One design serves all four corners of a quadcopter: it carries a rotor and stands on the ground. Datum: x outward from the hub's axis, z up from the ground; mm.
- Motor foot, 27.5 across, at x 225, z 67; four M3 from below on a 19 circle. A 28 bell turns from 5.5 above it. Three leads drop 9.8 to the side; their plugs, 3.4 across and 18 long, lie abreast inside the arm at x 165. The shaft, with a clip 7 across, reaches down to z 64.8.
- Hub board: underside z 69.5, ends at x 59; M2.5 at (54, ±10.7), (44, ±7).
- Floor plate: top z 34; M2.5 at (54, ±10.7), 2.25 dowel holes at (51.4, ±8.3).
- Speed controller inside, x 74.5 to 132.5, 17 wide, top z 68, screws at x 89.5 and 112.5, sheds 1 W. Its 11.5 x 5.1 plug passes to the hub.
- A cover closes the underside, screwed from above at (69.5, ±9.7), (136, ±7.2), (203, ±11).
- Rubber foot and upright 3 x 49 aerial at x 209.
- 11 N lift; 10 N sideways at the foot. Wet grass.
- 8,000 a year.

The arm has to join a motor seat, a wire duct, a leg and two hub joints. At 8,000 a year one injection moulding in PA6-GF30 does that without brackets.

The sideways landing twists the arm, so the section is a channel with a 1.8 mm deck and 2.3 mm flanks, which the cover closes to a box. Notches along the flanks take the cover's shear. The middle pair of cover sockets locates it. The outer four are 0.5 mm longer along the arm, to absorb moulding scatter.

At the root a hollow post runs down to the floor plate, with 3.5 mm holes for threaded inserts, two pegs for the dowel holes and a window 12 mm wide for the plug. The deck has four pairs of vents, two of them right over the controller.

The leg is a tube, 10.7 mm at its top, with a 6.6 mm bore for foot and aerial. A truss with four windows braces it, formed by side slides. A collar shields the bell with about 0.7 mm of gap.

CAD program (build123d, mm):

```python
"""Arm."""

import functools
import math
from build123d import *

MOTOR_RADIUS = 225
DECK = 71.5  # arm tops, and the top of the power board, which is the brief's hub board
POST_FOOT = 34
BOARD_T = 2
BOARD_Z = DECK - BOARD_T
DRAFT, SHUT_OFF = 0.6, 4  # a window's edges lean by the second, where the mould's halves close on each other
POST_BOLT, TONGUE_BOLT = (54, 10.7), (44, 7)  # M2.5, along and across an arm
M3_CLEAR = 3.3
PEG, PEG_D, PEG_L = (51.4, 8.3), 2.2, 1.4  # a post's foot is dowelled into the floor plate
INSERT_D, INSERT_L = 3.5, 4  # M2.5 heat-set insert
FINE_PILOT, FINE_CLEAR = 1.35, 1.9  # for 1.7 tapping screws
FINE_BOSS_D = 3.6
ARM_WALL, ARM_EDGE = 1.8, 1
FLANK, FLANK_LIP = 2.3, 1.1  # the cover lies in a rebate of the flanks
ROOT_IN, ROOT_HALF, ROOT_R = 49.6, 15.4, 4.4
PAD_R, PAD_TOP, PAD_UNDER, PAD_BLEND = 19.3, 67, 63.8, 99  # the hollow flank runs into the pad at this angle
PAD_FLOOR = PAD_TOP - 2.4
RAMP = (190, 207)  # the deck falls to the pad
KEEL = ((78, 63.2), (205, 61.5), (208, 61.5), (214, PAD_UNDER))  # the flanks' lower edge
GUSSET = ((57.8, POST_FOOT), (58.2, 43), (61.3, 51.5), (68, 57.8), (78, 61.3), (94, 63.4))
GUSSET_LEANS, GUSSET_R = (0, 8, 34, 59, 78, 85), 7
CHANNEL_IN = 59.3  # the rebate for the power board ends and the wire channel begins
TONGUE_IN, TONGUE_T, TONGUE_BOSS = 40.4, 2.2, 6.8
TONGUE_WINDOW, WIRE_WINDOW, WINDOW_HALF, WINDOW_SILL = (48, 54), (56, 59.6), 6, 61.5  # the leads' way through tongue and post, from and to; their MR30 plug passes it
SPINE, SPINE_RISE, SPINE_FOOT, SPINE_CREST, SPINE_BLEND = (70, 189), 3.5, 6.2, 3.8, 1
SPINE_GROOVES = ((93, 109), (116, 172.5))
VENTS = ((96, 6.9), (123, 6), (150.5, 6), (180, 6.8))
VENT_L, VENT_W = 14.5, 2.2
TIE_SLOT_AT, TIE_SLOT_R, TIE_SLOT_W = 200, 3.2, 1.3
COVER_SCREWS = ((69.5, 9.7, 70), (136, 7.2, 70), (203, 11, 66.7))  # along, across, level of the head's seat
HEAD_WELL, SEAT_T, SEAT_D_UNDER, SOCKET_DEPTH, COVER_BOSS_D = 3.7, 1.1, 5.9, 0.6, 3.9  # the cover's bosses stand in sockets under the seats
SOCKET_PLAY, SOCKET_SLOTS, HOLE_SLOTS = 0.2, (0.5, 0, 0.5), (0.3, 0, 0.3)  # the middle pair locates the cover; the far sockets and holes are so much longer
COVER_T = 1.6
COVER_END = 206.5
KEYS = (63.5, 76, 88, 100, 112, 124, 148, 160, 172, 184, 195)  # wedges of the cover, drawn into notches of the flanks, close the box against shear
KEY_L, KEY_TOP, KEY_WEDGE = 4.5, 66.6, 5
COLLAR_R, COLLAR_BORE, COLLAR_TOP, COLLAR_BLEND = 16, 14.7, 74.8, 2
MOTOR_PCD = 19  # 4 x M3, the 22-series motor face
LEAD_SLOT = (9.8, 8, 4.2)  # across, length, width; the motor's plugs pass it
TUBE_AT, TUBE_D, TUBE_BORE, FOOT_H = 209, 10.7, 6.6, 2.5
AERIAL_WAY_Z = 56.3
AERIAL_WAY_D = 3.2
TRUSS_T = 7.3
TRUSS = ((TUBE_AT, PAD_FLOOR + 1), (241.2, PAD_FLOOR + 1), (223.6, FOOT_H), (TUBE_AT, FOOT_H))
TRUSS_WINDOWS = (((215.6, 62.5), (237.5, 62.5), (230, 42.4)), ((214.9, 58.6), (227.3, 42), (214.9, 36.8)),
                 ((214.9, 32.6), (229.4, 38.3), (221.7, 14)), ((214.6, 23), (220.5, 7), (214.6, 7)))
WINDOW_R, WINDOW_DRAFT = 0.6, 1.5
ESC_AT = 103.5
ESC_Z = 68
ESC_T = 1
ESC_FACE, ESC_HOLES = ESC_Z - ESC_T, (-14, 9)
PHASE_LANES = (1, -1, 0)
BULLET_AT = 165
BULLET_PITCH = 4.8
BULLET_Z = 65.6
BULLET_D = 3.4
SHAFT_COLLAR = 8


def polar(radius, angle):
    return radius * math.cos(math.radians(angle)), radius * math.sin(math.radians(angle))


def pair(point):
    return [(point[0], side * point[1], *point[2:]) for side in (1, -1)]


def slope(angle):
    return math.tan(math.radians(angle))


def drafted(sketch, start, end, angle=DRAFT, plane=Plane.XY):
    """The sketch, laid at one level and drawn to another, narrowing by the draft."""
    way = plane.z_dir * math.copysign(1, end - start)
    with BuildPart() as prism:
        extrude(plane.offset(start) * sketch, amount=abs(end - start), dir=way)
        if angle:
            flanks = [f for f in prism.faces() if abs(f.normal_at().dot(way)) < 0.5]
            draft(flanks, Plane(plane.offset(start).origin, z_dir=way), angle)
    return prism.part


def pins(points, d, start, end, angle=DRAFT, plane=Plane.XY):
    """Round bosses or core pins, d across at their start."""
    tip = d / 2 - abs(end - start) * slope(angle)
    with BuildPart() as row:
        with Locations(*[plane.location * Pos(*p[:2]) for p in points]):
            add(lathe([(0, start), (d / 2, start), (tip, end), (0, end)]))
    return row.part


def polygon(points, radius=0):
    with BuildSketch() as figure:
        with BuildLine():
            Polyline(*points, close=True)
        make_face()
        if radius:
            fillet(figure.vertices(), radius)
    return figure.sketch


def oblong(width, height, radius=0, at=(0, 0)):
    with BuildSketch() as figure:
        with Locations(at):
            RectangleRounded(width, height, radius) if radius else Rectangle(width, height)
    return figure.sketch


def stadium(length, width, at=(0, 0), angle=0):
    with BuildSketch() as figure:
        with Locations(at):
            SlotOverall(length, width, rotation=angle)
    return figure.sketch


def arc_slots(radius, width, half_angle, angles, at=(0, 0)):
    with BuildSketch() as slots:
        for angle in angles:
            with BuildLine(mode=Mode.PRIVATE) as way:
                CenterArc(at, radius, angle - half_angle, 2 * half_angle)
            SlotArc(way.edge(), width)
    return slots.sketch


def across(profile, half, plane=Plane.XZ):
    """A side profile, drawn out to both sides."""
    with BuildPart() as prism:
        extrude(plane * profile, amount=half, both=True)
    return prism.part


def lathe(points):
    """A profile of (radius, z), revolved about z."""
    with BuildPart() as solid:
        revolve(Plane.XZ * polygon(points), Axis.Z)
    return solid.part


def arm_plan(inset=0):
    """The arm seen from above: square root, waisted flanks, round pad."""
    x, y = polar(PAD_R - inset, PAD_BLEND)
    root, half = ROOT_IN + inset, ROOT_HALF - inset
    with BuildSketch() as plan:
        with BuildLine():
            for side in (1, -1):
                TangentArc((MOTOR_RADIUS + x, side * y), (root, side * (half + 0.4)), tangent=(-y, side * x))
            ThreePointArc((MOTOR_RADIUS + x, y), (MOTOR_RADIUS + PAD_R - inset, 0), (MOTOR_RADIUS + x, -y))
            Line((root, half + 0.4), (root, -half - 0.4))
        make_face()
        fillet(plan.vertices().group_by(Axis.X)[0], ROOT_R)
    return plan.sketch


def arm_side(sink=0, lift=0):
    """The arm seen from the side, without its post; sink lowers the deck, lift raises the keel."""
    return polygon([(40, DECK - sink), (RAMP[0], DECK - sink), (RAMP[1], PAD_TOP - sink), (250, PAD_TOP - sink), (250, PAD_UNDER + lift),
                    *[(x, z + lift) for x, z in KEEL[::-1]], (40, KEEL[0][1] + lift)])


@functools.cache
def gusset(inset=0):
    """The root's post, which sweeps up into the keel; its outer corners are rounded."""
    curve = [(x - inset * math.cos(math.radians(lean)), z + inset * math.sin(math.radians(lean))) for (x, z), lean in zip(GUSSET, GUSSET_LEANS)]
    with BuildPart() as post:
        with BuildSketch(Plane.XZ):
            with BuildLine():
                Spline(*curve)
                Polyline(curve[-1], (curve[-1][0], DECK + 1), (40, DECK + 1), (40, POST_FOOT), curve[0])
            make_face()
        extrude(amount=ROOT_HALF + 0.8 - inset, both=True)
        fillet(post.edges().filter_by(GeomType.BSPLINE), GUSSET_R - inset)
        split(bisect_by=Plane.XY.offset(DECK - 1.5), keep=Keep.BOTTOM)
    return post.part


@functools.cache
def arm_skin():
    with BuildPart() as skin:
        add(across(arm_side(), 30))
        add(gusset())
        add(drafted(arm_plan(), DECK + 0.5, POST_FOOT - 1), mode=Mode.INTERSECT)
        top = skin.faces().filter_by(lambda f: f.geom_type == GeomType.PLANE and f.normal_at().Z > 0.9)
        fillet([e for e in top.edges() if e.geom_type != GeomType.LINE and e.bounding_box().max.X > CHANNEL_IN], ARM_EDGE)
        under = skin.faces().filter_by(Plane.XY).filter_by_position(Axis.Z, PAD_UNDER - 0.1, PAD_UNDER + 0.1)
        fillet([e for e in under.edges() if e.geom_type != GeomType.LINE], ARM_EDGE)
    return skin.part


def channel_plan(wall, start=CHANNEL_IN):
    """The wire channel's opening, from the post to the pad's rim."""
    with BuildSketch() as plan:
        add(arm_plan(wall))
        add(oblong(100, 100, at=(start - 50, 0)), mode=Mode.SUBTRACT)
    return plan.sketch


@functools.cache
def under_arm(inset=0):
    """All that lies above the arm's underside, or inset above it."""
    with BuildPart() as body:
        add(across(arm_side(lift=inset), 30))
        add(gusset(inset))
    return body.part


def keys(top):
    """The cover's wedges, drawn out across the arm."""
    head, foot = KEY_L / 2 - (top - KEY_TOP) * slope(KEY_WEDGE), KEY_L / 2 + (KEY_TOP - 50) * slope(KEY_WEDGE)
    with BuildPart() as row:
        with Locations(*[(x, 0) for x in KEYS]):
            add(across(polygon([(-foot, 50), (foot, 50), (head, top), (-head, top)]), 30))
    return row.part


def cover_seat():
    """The flanks' rebate, with the notches for the wedges."""
    with BuildPart() as rebate:
        add(drafted(channel_plan(FLANK_LIP), POST_FOOT + 8, KEY_TOP + 0.4))
        split(bisect_by=Plane.YZ.offset(COVER_END + 0.5), keep=Keep.BOTTOM)
        add(under_arm(COVER_T) - keys(KEY_TOP + 0.2), mode=Mode.SUBTRACT)
    return rebate.part


@functools.cache
def arm_channel():
    ceiling = DECK - ARM_WALL
    with BuildPart() as room:
        add(drafted(channel_plan(FLANK), POST_FOOT + 8, DECK))
        add(across(polygon([(50, 40), (250, 40), (250, PAD_FLOOR), (RAMP[1] + 2, PAD_FLOOR), (RAMP[0], ceiling), (CHANNEL_IN + 4, ceiling),
                            (CHANNEL_IN + 2, BOARD_Z - 1.5), (50, BOARD_Z - 1.5)]), 30), mode=Mode.INTERSECT)
    return room.part


def spine(wall=0):
    """The arched spine on the deck; with wall, the groove under it."""
    with BuildSketch() as arch:
        with BuildLine():
            ThreePointArc((SPINE[0], DECK - wall), (sum(SPINE) / 2, DECK + SPINE_RISE - wall), (SPINE[1], DECK - wall))
            Polyline((SPINE[1], DECK - wall), (SPINE[1], DECK - wall - 1), (SPINE[0], DECK - wall - 1), (SPINE[0], DECK - wall))
        make_face()
    foot, crest, blend = (SPINE_FOOT, SPINE_CREST, SPINE_BLEND) if not wall else (2.8, 1.8, 0)
    level, top = DECK - wall, DECK + SPINE_RISE + 0.1
    with BuildSketch() as section:
        with BuildLine():
            for side in (1, -1):
                toe, knee = (side * (foot / 2 + blend), level), (side * (foot / 2 - blend / 3), level + blend)
                Polyline((0, DECK - 4), (toe[0], DECK - 4), toe)
                if blend:
                    RadiusArc(toe, knee, side * 1.8 * blend)
                Polyline(knee, (side * crest / 2, top), (0, top))
        make_face()
    with BuildPart() as body:
        add(across(arch.sketch, 5))
        add(across(section.sketch, 250, Plane.YZ), mode=Mode.INTERSECT)
    return body.part


def truss_window(points, side, reach=TRUSS_T):
    """Half of a window in the leg, widening outward from the middle plane."""
    grown = reach * slope(WINDOW_DRAFT)
    with BuildSketch() as mouth:
        add(polygon(points, WINDOW_R))
        offset(amount=grown)
    return drafted(mouth.sketch, -side * reach, 0, WINDOW_DRAFT, Plane.XZ)


@functools.cache
def leg():
    top, thin = PAD_FLOOR + 1, TRUSS_T / 2 - (PAD_FLOOR - FOOT_H) * slope(DRAFT)
    with BuildPart() as strut:
        add(across(polygon(TRUSS), TRUSS_T))
        fillet(strut.edges().filter_by(Axis.Y).group_by(Axis.Z)[0].sort_by(Axis.X)[-1], 2.5)
        add(across(polygon([(-TRUSS_T / 2, top), (TRUSS_T / 2, top), (thin, FOOT_H - 1), (-thin, FOOT_H - 1)]), 250, Plane.YZ), mode=Mode.INTERSECT)
        for window in TRUSS_WINDOWS:
            for side in (1, -1):
                add(truss_window(window, side), mode=Mode.SUBTRACT)
        add(pins([(TUBE_AT, 0)], TUBE_D, top + 0.8, FOOT_H))
        # Small gusset on the tube's inner side
        add(drafted(oblong(5, 2, at=(TUBE_AT - 5.5, 0)), top + 1.5, 50) & across(polygon([(200, 70), (201.3, 60), (204.6, 50.5), (207, 50.5), (207, 70)]), 5))
    return strut.part


def collar():
    """The wall round the motor's foot, blended into the pad."""
    foot = COLLAR_R + 0.1
    with BuildPart() as wall:
        with BuildSketch(Plane.XZ):
            with BuildLine():
                toe, knee = (foot + COLLAR_BLEND, PAD_TOP), (foot, PAD_TOP + COLLAR_BLEND)
                RadiusArc(toe, knee, COLLAR_BLEND + 0.1)
                Polyline(knee, (COLLAR_R, COLLAR_TOP), (0, COLLAR_TOP), (0, PAD_TOP - 0.5), (toe[0], PAD_TOP - 0.5), toe)
            make_face()
        revolve(axis=Axis.Z)
        fillet(wall.edges().group_by(Axis.Z)[-1], 0.5)
    return wall.part


def leg_bore():
    return pins([(TUBE_AT, 0)], TUBE_BORE, FOOT_H, PAD_FLOOR - 0.5, 0.5)


def aerial_way(reach=TUBE_D):
    """The cross hole at the top of the leg's tube, widening outward."""
    return pins([(TUBE_AT, AERIAL_WAY_Z)], AERIAL_WAY_D + 2 * reach * slope(DRAFT), reach, 0, DRAFT, Plane.XZ)


def wire_window():
    """The leads' way through the post's wall, widening from its sill."""
    start, end = WIRE_WINDOW
    return drafted(oblong(end - start, 2 * WINDOW_HALF, at=((start + end) / 2, 0)), WINDOW_SILL, DECK + 1, -SHUT_OFF)


def slotted(points, d, longer, start, end, angle=DRAFT):
    """Bosses or core pins that are longer along the arm than across it."""
    if not longer:
        return pins(points, d, start, end, angle)
    with BuildPart() as row:
        with Locations(*points):
            add(drafted(stadium(d + longer, d), start, end, angle))
    return row.part


def motor_holes(at=0):
    return [(at + x, y) for x, y in (polar(MOTOR_PCD / 2, 45 + 90 * k) for k in range(4))]


pad, esc = [(MOTOR_RADIUS, 0)], [(ESC_AT + x, 0) for x in ESC_HOLES]
with BuildPart() as arm:
    add(arm_skin())
    add(arm_channel(), mode=Mode.SUBTRACT)
    add(cover_seat(), mode=Mode.SUBTRACT)
    add(spine())
    for start, end in SPINE_GROOVES:
        add(spine(ARM_WALL - 0.1) & drafted(oblong(end - start, 9, at=((start + end) / 2, 0)), 60, 80), mode=Mode.SUBTRACT)
    # Root: rebate for the power board, tongue, hollow post and wire window
    add(across(polygon([(30, BOARD_Z), (CHANNEL_IN, BOARD_Z), (CHANNEL_IN, 80), (30, 80)]), 30), mode=Mode.SUBTRACT)
    add(drafted(oblong(20, 13.6, 1.2, (POST_BOLT[0] - 7.4, 0)), POST_FOOT - 1, DECK), mode=Mode.SUBTRACT)
    tongue = [(TONGUE_IN, 10.6), (POST_BOLT[0] - 2, 14), (POST_BOLT[0] - 2, -14), (TONGUE_IN, -10.6)]
    add(drafted(polygon(tongue, 2), BOARD_Z, BOARD_Z - TONGUE_T))
    add(pins(pair(TONGUE_BOLT), TONGUE_BOSS, BOARD_Z - 1, BOARD_Z - INSERT_L - 0.5))
    start, end = TONGUE_WINDOW
    add(drafted(oblong(end - start, 2 * WINDOW_HALF, at=((start + end) / 2, 0)), DECK + 1, WINDOW_SILL, 0), mode=Mode.SUBTRACT)
    add(wire_window(), mode=Mode.SUBTRACT)
    add(pins(pair(TONGUE_BOLT) + pair(POST_BOLT), INSERT_D, DECK, BOARD_Z - INSERT_L - 1, 0), mode=Mode.SUBTRACT)
    add(pins(pair(POST_BOLT), INSERT_D, POST_FOOT, POST_FOOT + INSERT_L + 1, 0), mode=Mode.SUBTRACT)
    add(pins(pair(POST_BOLT), INSERT_D - 0.1, POST_FOOT, DECK), mode=Mode.SUBTRACT)
    add(pins(pair(PEG), PEG_D, POST_FOOT + 0.5, POST_FOOT - PEG_L, 0))
    # Wells of the cover's screws, with a socket under each; bosses for the speed controller
    for (x, y, seat), socket_slot, hole_slot in zip(COVER_SCREWS, SOCKET_SLOTS, HOLE_SLOTS):
        places, joint = pair((x, y)), seat - SEAT_T
        add(slotted(places, SEAT_D_UNDER, socket_slot, seat + 0.4, joint - SOCKET_DEPTH))
        add(slotted(places, COVER_BOSS_D + SOCKET_PLAY, socket_slot, 55, joint), mode=Mode.SUBTRACT)
        add(pins(places, HEAD_WELL, DECK + 1, seat), mode=Mode.SUBTRACT)
        add(slotted(places, FINE_CLEAR, hole_slot, seat + 1, joint - 1, 0), mode=Mode.SUBTRACT)
    add(pins(esc, FINE_BOSS_D, DECK - 0.3, ESC_Z))
    add(pins(esc, FINE_PILOT, DECK + 1, ESC_FACE, 0), mode=Mode.SUBTRACT)
    # Comb for the motor's plugs; it runs up to the roof of the spine's groove
    slot, crown = BULLET_D / 2 + 0.1, BULLET_Z + BULLET_D / 2 + 0.1
    comb, comb_root = oblong(1.5, 3 * BULLET_PITCH + 1.4, at=(BULLET_AT, 0)), DECK - 0.3
    add(drafted(comb, comb_root, BULLET_Z - 0.8))
    add(drafted(comb, comb_root, DECK + SPINE_RISE, -DRAFT) & spine())
    for y in (lane * BULLET_PITCH for lane in PHASE_LANES):
        seat = polygon([(y - slot - 0.1, 60), (y + slot + 0.1, 60), (y + slot, crown), (y - slot, crown)], 1.5)
        extrude(Plane.YZ.offset(BULLET_AT) * seat, amount=1, both=True, mode=Mode.SUBTRACT)
    # Vents and the slots for a cable tie
    for vent in VENTS:
        for place in pair(vent):
            add(drafted(oblong(VENT_L, VENT_W, 0.5, place), DECK + 1, DECK - ARM_WALL - 0.5, 0), mode=Mode.SUBTRACT)
    add(drafted(arc_slots(TIE_SLOT_R, TIE_SLOT_W, 38, (90, 270), (TIE_SLOT_AT, 0)), DECK, PAD_FLOOR, 0), mode=Mode.SUBTRACT)
    # Motor pad and leg
    with Locations(*pad):
        add(collar())
    add(leg())
    add(pins(pad, 11.6, PAD_FLOOR + 1, PAD_FLOOR - 1.4))
    add(pins(pad, 2 * COLLAR_BORE + 0.2, COLLAR_TOP + 1, PAD_TOP, 1), mode=Mode.SUBTRACT)
    add(pins(pad, SHAFT_COLLAR + 0.4, PAD_TOP + 1, PAD_FLOOR - 0.3), mode=Mode.SUBTRACT)
    add(pins(motor_holes(MOTOR_RADIUS), M3_CLEAR, PAD_TOP + 1, PAD_FLOOR - 0.1, 0), mode=Mode.SUBTRACT)
    for place in pair((MOTOR_RADIUS, LEAD_SLOT[0])):
        add(drafted(stadium(*LEAD_SLOT[1:], place), PAD_TOP + 1, PAD_FLOOR - 0.1, 0), mode=Mode.SUBTRACT)
    add(leg_bore(), mode=Mode.SUBTRACT)
    add(aerial_way(), mode=Mode.SUBTRACT)

result = arm.part
```
